- Carries camera, battery and boards inside a model aircraft. 50 a year.
- Datum: y aft from the nose, z up from the belly, x from the centre line.
- Pod: rails at x ±13, 0.9 mm wide, top z 5, with teeth 1.2 mm high at y 144–154. They carry the deck from y 59 on, but dip to z 3.5 between y 68 and 87, where the strap passes under the tray. The bulkhead at y 55–57 has an opening 33.6 mm wide at tray height. The tray enters from behind, and may drop in 4 mm aft of its place. The pod ends at y 156, and the rails go on at the same height into the centre section.
- Camera: 19 mm wide, M2 threads in its sides at y 16.5, z 14.
- Battery: 30 wide, 60 long, 23 high, 78 g; front at y 32 behind 5 mm of foam, on 1 mm rubber pads, 16 mm of travel aft, 12 mm strap at y 75.
- Video transmitter: board 20 x 20 x 1.2 mm, upright at x 21, y 112, air on both faces. Speed controller opposite, at x -21.
- Power board: 44 x 36 mm, centred at y 149, holes at ±18.5, ±14.5.
- Nose roof at y 26, just ahead of the battery: about z 32.
- Landing: 20 g forward, 15 N from the battery.
- Up to 35 °C outside, with warm boards.

In a hard landing the battery pushes on a 1.4 mm wall with 15 N, about 12.5 mm above the deck. Beside the lightening windows the 1.2 mm deck alone would see some 60 MPa, and 78 MPa where the strap's notches leave it only 10 mm wide. Ahead of the bulkhead, cheeks along both edges bring that down to about 11 MPa; behind it, glue on the rails must hold the deck down, above all at y 59–68, before the rails dip under the strap. The wall ends close under the nose's roof, which backs it in a crash.

The tray passes the bulkhead with 0.2 mm each side, drops over the rails' teeth and slides 4 mm forward. Shoulders 40 mm wide then stop against the bulkhead, so the forward push does not hang on glue.

I take PETG, which bends before it breaks and stands more warmth than PLA. It prints flat, with everything else upright on the deck: ears for the camera, two grooved posts that hold the transmitter by its edges, an upstand for the speed controller, and a 5 mm rear stop. Four posts on cross ribs lift the power board 4.4 mm.

The part in build123d (millimetres):

```python
"""Battery tray. On the pod's datum. It carries camera, battery, video transmitter, speed controller and power board, and bridges the joint to the centre section."""

from build123d import *

SHELL = 0.9
GLUE = 0.1  # play to each side in a glued or pushed seat
SCREW_HOLE = 2.3
NOSE_Y = 55
LENS_Z = 14
BULKHEAD = 2
TRAY_Z, TRAY_T, TRAY_HALF, RAIL_X = 5, 1.2, 16.6, 13
DECK = TRAY_Z + TRAY_T
FRONT_TRAY = (21.5, 168)
TRAY_WINDOWS, TRAY_SHOULDER = [(30, 48), (58, 82), (92, 106), (112, 131)], 20  # the shoulders stop against the pod's bulkhead
TRAY_PLAY = 0.2
CAMERA_W = 19
CAMERA_L = 9
CAMERA_Y = 12
EAR_T = 1.6
CAMERA_SCREW_Y = CAMERA_Y + CAMERA_L / 2
BATTERY, BATTERY_Y, BATTERY_TRAVEL = (30, 60, 23), 32, 16
CRASH_PAD = (30, 22, 5)
WALL_Y, WALL_T = BATTERY_Y - CRASH_PAD[2], 1.4
WALL_TOP = [(11, 31), (14.5, 29.5), (TRAY_HALF, 27.4)]  # close under the nose's roof, in which it wedges in a crash
REAR_STOP = (22, 1.6, 5)
STRAP_W = 12
STRAP_Y = 75
VIDEO, VIDEO_Y, VIDEO_X, VIDEO_BOARD = (4, 20, 20), 112, 21, 1.2
UPSTAND, VIDEO_GROOVE = (1.6, 14), 0.8
BOARD_W = 44
BOARD_Y = 149
BOARD_POST = 4.4
BOARD_HOLES = [(x, y) for x in (-18.5, 18.5) for y in (-14.5, 14.5)]
BOARD_RIB = (2, 2.2)
BOARD_Z = DECK + BOARD_POST
POST_D, PILOT_D = 5.4, 1.7


def full_width(half):
    return [(-x, z) for x, z in half[::-1]] + half


AFT = Vector(0, 1, 0)
LEFT = Vector(1, 0, 0)
ON_BED = (Align.CENTER, Align.CENTER, Align.MIN)

front, rear = FRONT_TRAY
ear_x, wall_front, shoulder_y = CAMERA_W / 2, WALL_Y - WALL_T, NOSE_Y + BULKHEAD
half, widening = BOARD_W / 2 - 0.5, VIDEO_Y - VIDEO[1] / 2 - 2
with BuildPart() as tray:
    with BuildSketch(Plane.XY.offset(TRAY_Z)):
        Polygon(*full_width([(ear_x + EAR_T, front), (ear_x + EAR_T, wall_front), (TRAY_HALF, wall_front), (TRAY_HALF, shoulder_y), (TRAY_SHOULDER, shoulder_y),
                             (TRAY_SHOULDER, shoulder_y + 4), (TRAY_HALF, shoulder_y + 9), (TRAY_HALF, widening - 5), (half, widening), (half, rear)]), align=None)
        with Locations((TRAY_HALF, STRAP_Y), (-TRAY_HALF, STRAP_Y)):  # notches for the strap
            Rectangle(2 * TRAY_HALF - BATTERY[0], STRAP_W + 1, mode=Mode.SUBTRACT)
        for y0, y1 in TRAY_WINDOWS:
            with Locations((0, (y0 + y1) / 2)):
                RectangleRounded(20, y1 - y0, 4, mode=Mode.SUBTRACT)
        with Locations((0, BOARD_Y)):  # the rails' teeth stand against the sides of this window
            RectangleRounded(2 * (RAIL_X + TRAY_PLAY) + SHELL, 22, 1.5, mode=Mode.SUBTRACT)
    extrude(amount=TRAY_T)
    with BuildSketch(Plane.XZ.offset(-WALL_Y)):  # the wall between camera and battery
        Polygon(*full_width([*WALL_TOP, (TRAY_HALF, TRAY_Z)]), align=None)
    extrude(amount=WALL_T, dir=-AFT)
    for x in (TRAY_HALF - TRAY_T, -TRAY_HALF):  # the cheeks that brace it and guide the battery
        with BuildSketch(Plane.YZ.offset(x)):
            Polygon((WALL_Y, DECK), (shoulder_y + 10, DECK), (NOSE_Y, DECK + 4), (WALL_Y, LENS_Z + 4), align=None)
        extrude(amount=TRAY_T, dir=LEFT)
    with Locations((0, BATTERY_Y + BATTERY[1] + BATTERY_TRAVEL, DECK)):
        Box(*REAR_STOP, align=(Align.CENTER, Align.MIN, Align.MIN))
    for x in (ear_x, -ear_x - EAR_T):  # the camera's ears
        with BuildSketch(Plane.YZ.offset(x)):
            Polygon((CAMERA_SCREW_Y + 3, TRAY_Z), (wall_front, TRAY_Z), (wall_front, LENS_Z + 4), (CAMERA_SCREW_Y - 1.5, LENS_Z + 4),
                    (CAMERA_SCREW_Y - 3.5, LENS_Z + 2), (CAMERA_SCREW_Y - 3.5, LENS_Z - 2), align=None)
            with Locations((CAMERA_SCREW_Y, LENS_Z)):
                Circle(SCREW_HOLE / 2, mode=Mode.SUBTRACT)
        extrude(amount=EAR_T)
    with Locations((-VIDEO_X, VIDEO_Y, DECK)):  # the speed controller's upstand
        Box(UPSTAND[0], VIDEO[1], UPSTAND[1], align=(Align.MIN, Align.CENTER, Align.MIN))
    # The video transmitter stands in two grooved posts, with air on both faces.
    with Locations((VIDEO_X + VIDEO_BOARD / 2, VIDEO_Y, TRAY_Z)), GridLocations(0, VIDEO[1] + 2 * (TRAY_T + GLUE) - VIDEO_GROOVE - TRAY_T, 1, 2):
        Box(VIDEO_BOARD + 2 * TRAY_T, VIDEO_GROOVE + TRAY_T, TRAY_T + UPSTAND[1], align=ON_BED)
    with Locations((VIDEO_X + VIDEO_BOARD / 2, VIDEO_Y, DECK)):
        Box(VIDEO_BOARD + 2 * GLUE, VIDEO[1] + 2 * GLUE, VIDEO[2], align=ON_BED, mode=Mode.SUBTRACT)
    with Locations(*[(0, BOARD_Y + y, DECK) for x, y in BOARD_HOLES if x > 0]):  # ribs that carry the posts past the rails
        Box(2 * BOARD_HOLES[-1][0], *BOARD_RIB, align=(Align.CENTER, Align.CENTER, Align.MIN))
    with BuildSketch(Plane.XY.offset(DECK)):
        with Locations(*[(x, BOARD_Y + y) for x, y in BOARD_HOLES]):
            Circle(POST_D / 2)
    extrude(amount=BOARD_POST)
    with Locations(*[(x, BOARD_Y + y, BOARD_Z) for x, y in BOARD_HOLES]):
        Hole(PILOT_D / 2, 6)

result = tray.part
```
